A shutter lever, 3.04 mm thick with a 13 mm bore, swings through 24° on a fixed post of 12.9 mm diameter. The post stands on a steel side plate, whose face is the datum, and an 18 mm flange on the post begins 12.73 mm from it. Something must fill the space between plate and lever, so that the lever stays against the flange with 0.2 to 0.4 mm of total end play. A return spring pulls with about 8 N in a plane 4 mm from the plate and tries to tilt the lever. The place is indoors and lightly greased; 6,000 pieces are needed a year.

The space is 12.73 − 3.04 = 9.69 mm. A plain sleeve 9.40 mm long leaves 0.29 mm of play, in the middle of the range.

Its 13 mm bore slips over the 12.9 mm post. The outside is 17 mm, which gives a 2 mm wall and an end face wide enough to steady the lever: the spring acts about 7 mm out of the lever's plane, so it tilts with 8 × 7 = 56 Nmm. The sleeve's edge at 8.5 mm radius and the flange's edge at 9 mm on the opposite side answer that as a couple, with 56 / 17.5 = 3.2 N each.

Free-cutting steel tube is parted off on a lathe. Both ends come out square in the same operation, and length is the only size that matters closely. Zinc plating is enough against rust indoors.

The part in OpenSCAD (millimetres):

```openscad
// Lever sleeve.

$fn = 96;

GA11 = 3.04;
GA10 = 3.42;
SIDE_X = 165;
SIDE_IN = SIDE_X - GA10;
SHUTTER_LEVER_X = 149;

outer = 17;
bore = 13;
length = SIDE_IN - SHUTTER_LEVER_X - GA11 - 0.14;
start = 0;

eps = 0.01;

translate([0, 0, start])
    difference() {
        cylinder(d = outer, h = length);
        translate([0, 0, -eps])
            cylinder(d = bore, h = length + 2 * eps);
    }
```
